A palletizer's arm rides up and down on a lift. This upright carries the lift's two guide rails and its ball screw. Datum: middle of the lower edge, on top of the foot plate.

- Rails: 28 wide, 920 long from height 11; M8 screws at ±115, heights 31 to 911, pitch 80. They must be straight and parallel.
- Screw supports, 88 wide, on the rails' mounting plane: M8 at ±35, heights 59, 78 and 839.
- Brake bracket in front: two M8 from behind, ±35, height 862.
- M12 x 1 sensors at +74, heights 28 and 913.
- An Ø81 pulley between heights 9 and 33 reaches 7 mm behind the mounting plane; its belt runs on to a motor behind.
- Front belt cover: M4 at ±59, height 8.5.
- Behind: two gussets centred at ±118, and a motor shelf.
- Loads: up to 6 kN in or out at each of four carriages; 9 kN peak along the screw.
- The mill travels 1,016 mm. Stress relief can be bought. 300 a year.

Rails and screw must share one true plane, and welding would pull any plane cut before it. So the plate is laser-cut from 25 mm S235, and foot, gussets and motor shelf are welded on. The frame is stress-relieved, and only then are three seats milled 3 mm deep in one set-up. At 936 mm high it fits the mill's travel.

The rail seats are 40 mm wide for a 28 mm rail. Each rail is pushed against the inner shoulder, 101 mm from the middle, which sets it straight. The support seat is 92 mm wide, so the 88 mm supports can be shifted into line with the nut.

The seats leave 22 mm of steel, enough to tap M8 directly. The gussets stand almost behind the rail screws, so the carriage forces run into them with little bending of the plate. A 96 x 36 mm window at the foot lets the belt through and clears the pulley.

The part in build123d (millimetres):

```python
"""Column plate."""

import math
from functools import cache
from build123d import *

PITCH = {3: 0.5, 4: 0.7, 5: 0.8, 6: 1, 8: 1.25, 10: 1.5, 12: 1.75}
CLEAR = {3: 3.4, 4: 4.5, 5: 5.5, 6: 6.6, 8: 9, 10: 11, 12: 13.5}
PAD_T = 8
SOLE_T = 4
TUBE_Z0 = SOLE_T + PAD_T
TUBE_H = 150
PLATE_T = 20
STROKE = 600
PAD_Z, BED_T = TUBE_Z0 + TUBE_H + PLATE_T, 2  # the frame is set plumb on its jack screws, and bedded on the pad in resin
FOOT_Z, BUFFER_Z = PAD_Z + BED_T + PLATE_T, PAD_Z + PLATE_T
GUIDE_W = 28
GUIDE_PITCH = 80
GUIDE_Y = 115
GUIDE_Z0 = 215
GUIDE_HOLES = [20 + GUIDE_PITCH * k for k in range(12)]
BUFFER_H = 20
BAR_L = 305
BAR_Z0 = BUFFER_Z + BUFFER_H
BACK_T, BACK_W, BACK_H, BACK_WINDOW = 22, 290, 936, (96, 36)
SEAT_DEPTH, RAIL_SEAT, SUPPORT_SEAT = 3, 40, 92
RAIL_SEAT_Y = GUIDE_Y + (RAIL_SEAT - GUIDE_W) / 2  # each rail lies against its seat's inner shoulder
BACK_SEATS = ((-RAIL_SEAT_Y, RAIL_SEAT), (0, SUPPORT_SEAT), (RAIL_SEAT_Y, RAIL_SEAT))
SCREW_Z0 = 290
SCREW_L = 740
SUPPORT_W = 88
FIXED_L = 35
FLOATING_L = 26
SUPPORT_HOLES = 70
FIXED_ROWS = (-9.5, 9.5)
HOLD_PLATE_T = 20
HOLD_Z = SCREW_Z0 + SCREW_L + FLOATING_L + HOLD_PLATE_T
GUARD_HALF = SUPPORT_W / 2 + 2
GUARD_Z0 = FOOT_Z + 1
SENSOR_Y, SENSOR_ZS = 74, (BAR_Z0 + 10, BAR_Z0 + BAR_L + STROKE - 10)  # they see the carriage bar 10 before each buffer


def outline(points, plane=Plane.XY):
    """A sketch through corners (u, v). A third value rounds the corner, or chamfers it if negative."""
    with BuildSketch(plane) as sketch:
        Polygon(*[p[:2] for p in points], align=None)
        for u, v, size in (p for p in points if len(p) == 3):
            corner = sketch.vertices().sort_by_distance((u, v, 0))[0]
            fillet(corner, size) if size > 0 else chamfer(corner, -size)
    return sketch.sketch


def block(xs, ys, zs, mode=Mode.ADD):
    with Locations((min(xs), min(ys), min(zs))):
        Box(abs(xs[1] - xs[0]), abs(ys[1] - ys[0]), abs(zs[1] - zs[0]), align=Align.MIN, mode=mode)


def rods(spots, d, z0, z1, plane=Plane.XY, mode=Mode.ADD):
    with Locations(*[plane.location * Pos(x, y, (z0 + z1) / 2) for x, y in spots]):
        Cylinder(d / 2, abs(z1 - z0), mode=mode)


def holes(spots, d, z0, z1, plane=Plane.XY):
    rods(spots, d, z0, z1, plane, Mode.SUBTRACT)


def blind_taps(spots, m, z0, z1, plane=Plane.XY):
    """Threads from z0 to z1, with the tap drill's run beyond them."""
    holes(spots, m, z0, z1, plane)
    holes(spots, round(m - PITCH[m] + 0.01, 1), z0, z1 + math.copysign(2 * PITCH[m], z1 - z0), plane)


Z = Vector(0, 0, 1)
SUPPORT_ZS = (SCREW_Z0 - FIXED_L / 2, SCREW_Z0 + SCREW_L + FLOATING_L / 2)
SUPPORT_SPOTS = [(side * SUPPORT_HOLES / 2, z + row) for z, rows in zip(SUPPORT_ZS, (FIXED_ROWS, (0,))) for row in rows for side in (-1, 1)]
GUIDE_SPOTS = [(side * GUIDE_Y, GUIDE_Z0 + z) for side in (-1, 1) for z in GUIDE_HOLES]
TIE_SPOTS = [(side * SENSOR_Y, z) for side in (-1, 1) for z in (290, 540, 800, 1060)]  # for cable ties; the plate is held by them while it is milled
FRONT_GUARD_SPOTS = [(side * (GUARD_HALF + 13), GUARD_Z0 + 7.5) for side in (-1, 1)]
HOLD_PLATE_TAPS = [(side * SUPPORT_HOLES / 2, HOLD_PLATE_T / 2) for side in (-1, 1)]
HOLD_PLATE_SPOTS = [(y, HOLD_Z - z) for y, z in HOLD_PLATE_TAPS]


@cache
def make_column_plate(seats=True):
    """Carries the rails and the screw's supports in three seats that are milled after welding. Its y is the height above the floor."""
    w, h = BACK_WINDOW
    with BuildPart() as plate:
        extrude(outline([(-BACK_W / 2, FOOT_Z), (-w / 2, FOOT_Z), (-w / 2, FOOT_Z + h, 10), (w / 2, FOOT_Z + h, 10), (w / 2, FOOT_Z),
                         (BACK_W / 2, FOOT_Z), (BACK_W / 2, FOOT_Z + BACK_H, 10), (-BACK_W / 2, FOOT_Z + BACK_H, 10)]), amount=BACK_T + SEAT_DEPTH, dir=Z)
        for y, width in BACK_SEATS if seats else ():
            block((y - width / 2, y + width / 2), (FOOT_Z, FOOT_Z + BACK_H), (BACK_T, BACK_T + SEAT_DEPTH), Mode.SUBTRACT)
        holes(TIE_SPOTS, 8, 0, BACK_T + SEAT_DEPTH)
        holes(GUIDE_SPOTS + SUPPORT_SPOTS, 8, 0, BACK_T)
        holes(HOLD_PLATE_SPOTS, CLEAR[8], 0, BACK_T)
        holes([(SENSOR_Y, z) for z in SENSOR_ZS], 12, 0, BACK_T + SEAT_DEPTH)
        blind_taps(FRONT_GUARD_SPOTS, 4, BACK_T + SEAT_DEPTH, BACK_T + SEAT_DEPTH - 8)
    return plate.part


result = make_column_plate()
```
